Please prop the roof of an underwater air chamber in a cutting table. Each chamber section is a steel hood 2,103 mm long, and two props run lengthwise beneath it, 800 mm apart.

The tank floor is z = 0 and the roof's underside z = 238. The neighbouring section's prop follows in the same line, so allow for welding tolerance at both ends. Slag buckets on the roof put up to 10 kN on one prop.

Air is let in on one side only and must spread under the whole roof. Water must leave along the floor as freely as through the hood's skirts, which have three ports per section, 300 mm wide and 60 mm high, at 701 mm pitch. The part can't be reached after welding. Volume is 240 a year.

A continuous upright plate supports the roof along nearly its whole length, where posts would leave it to sag between them. It is 6 mm S235, laser-cut and painted, 238 mm high and 2,099 mm long. That leaves 2 mm free at each end.

Three cut-outs at the foot, 300 x 60 mm, line up with the skirts' ports, so water runs straight across. Two notches in the top edge, 100 mm wide and 34 mm deep, let air pass right under the roof. They sit between the lower cut-outs, so no section is weakened twice.

The feet that remain are about 1,199 mm long in all. 10,000 N / (1,199 x 6) is 1.4 MPa, so the plate has plenty to lose to rust in a place nobody can reach.

The part in CadQuery (millimetres):

```python
"""Hood web. Props the hood; water passes at its foot, and air at its top.

z = 0 is the underside of the 6 mm floor plate, so the web stands on z = 6, which is the brief's z = 0.
"""

import cadquery as cq

SEAM = 2  # left free at each end of the web

TANK_LONG = 6320
TANK_WALL = 6
TANK_CLEAR = TANK_LONG - 2 * TANK_WALL
FLOOR_PLATES = 3
BAY = TANK_CLEAR / FLOOR_PLATES
AIR_HOOD_TOP = 250
AIR_PORT = (300, 60)


def windows(count, width, height, middle, corner):
    return (
        cq.Workplane("YZ", origin=(0, 0, middle))
        .rarray(BAY / 3, 1, count, 1)
        .rect(width, height)
        .extrude(TANK_WALL, both=True)
        .edges("|X")
        .fillet(corner)
    )


web = (
    cq.Workplane("YZ", origin=(0, 0, AIR_HOOD_TOP / 2))
    .rect(BAY - 2 * SEAM, AIR_HOOD_TOP - 2 * TANK_WALL)
    .extrude(TANK_WALL / 2, both=True)
)

result = (
    web
    .cut(windows(3, AIR_PORT[0], 2 * AIR_PORT[1], TANK_WALL, 20))
    .cut(windows(2, 100, 80, AIR_HOOD_TOP, 20))
)
```
